Four corner posts carry the conveyor frame of a driverless cart, and this is the front left one. Measure from its outer corner at the foot.

It stands on a flat sill. At the top, a side beam laps its outer left face and an end beam laps the inside of its front. The side beam's flange closes over the post, with its underside 544.5 mm up and a 3 mm radius inside the bend. The sill and both beams are welded to the post.

A cable conduit runs down the left face on two clips. Their M4 screws are 34 mm back from the front, 429.5 and 517.5 mm up. The upper clip sits on the side beam, and its screw passes through the beam into the post. An M6 × 6 screw enters the front from inside, 41 mm in and 86.5 mm up.

Loads: 400 N down, and 95 N sideways at the top when a tote hits its stop. Indoors, 100 a year.

Two beams arrive at right angles and each wants a flat face to lap, so the post is an angle. I saw it from 50 × 50 × 4 mm S235. The open inside lets the end beam lap the front leg from behind, which a closed tube wouldn't allow.

The sideways load governs: 95 N × 541 mm = 51 N m on a section modulus of 2.46 cm³ is about 21 MPa. The weight adds little.

The length is 541 mm. The bend of the side beam begins 541.5 mm up, so the square-cut end stays clear of the radius and the beam lies flat on the post.

The left leg has two M4 threads for the conduit clips, and the front leg one for the M6 screw. Four millimetres of wall is enough thread for clips, so no nuts are needed.

CAD program (FreeCAD, mm):

```python
"""Front left post."""

import FreeCAD as App
import Part
from FreeCAD import Vector

THIN = 1.5
DECK_L = 900
CASTER_H = 169
BAR_T = 8
EDGE_T = 3
EDGE_Z = CASTER_H + BAR_T
LEDGE_Z = EDGE_Z + EDGE_T
BLOCK_H = 37
DECK_Z = LEDGE_Z + BLOCK_H + THIN
FRAME_X = 296
FRAME_Y = 4
SILL_T = 6
SILL_Z = DECK_Z + SILL_T
POST, POST_T, POST_L = 50, 4, 541
POST_SCREW = (-255, 311)
CONDUIT_Y = 879
CLIP_Z = (654, 742)
CLIP_SCREW = 17


def holes(shape, points, d, axis, reach=6):
    """Through holes in the wall that lies at the points."""
    for point in points:
        shape = shape.cut(Part.makeCylinder(d / 2, 2 * reach, point - axis * reach, axis))
    return shape


def post(across, heights, d):
    """Angle 50 x 50 x 4, with holes in one leg."""
    points = [(0, 0), (POST, 0), (POST, POST_T), (POST_T, POST_T), (POST_T, POST), (0, POST)]
    outline = Part.makePolygon([Vector(x, y, 0) for x, y in points + points[:1]])
    angle = Part.Face(outline).extrude(Vector(0, 0, POST_L))
    return holes(angle, [Vector(across, 0, z - SILL_Z) for z in heights], d, Vector(0, 1, 0))


p = post(DECK_L - FRAME_Y - CONDUIT_Y + CLIP_SCREW, CLIP_Z, 4)
p = holes(p, [Vector(0, FRAME_X + POST_SCREW[0], POST_SCREW[1] - SILL_Z)], 6, Vector(1, 0, 0))

result = p
Part.show(result)
```
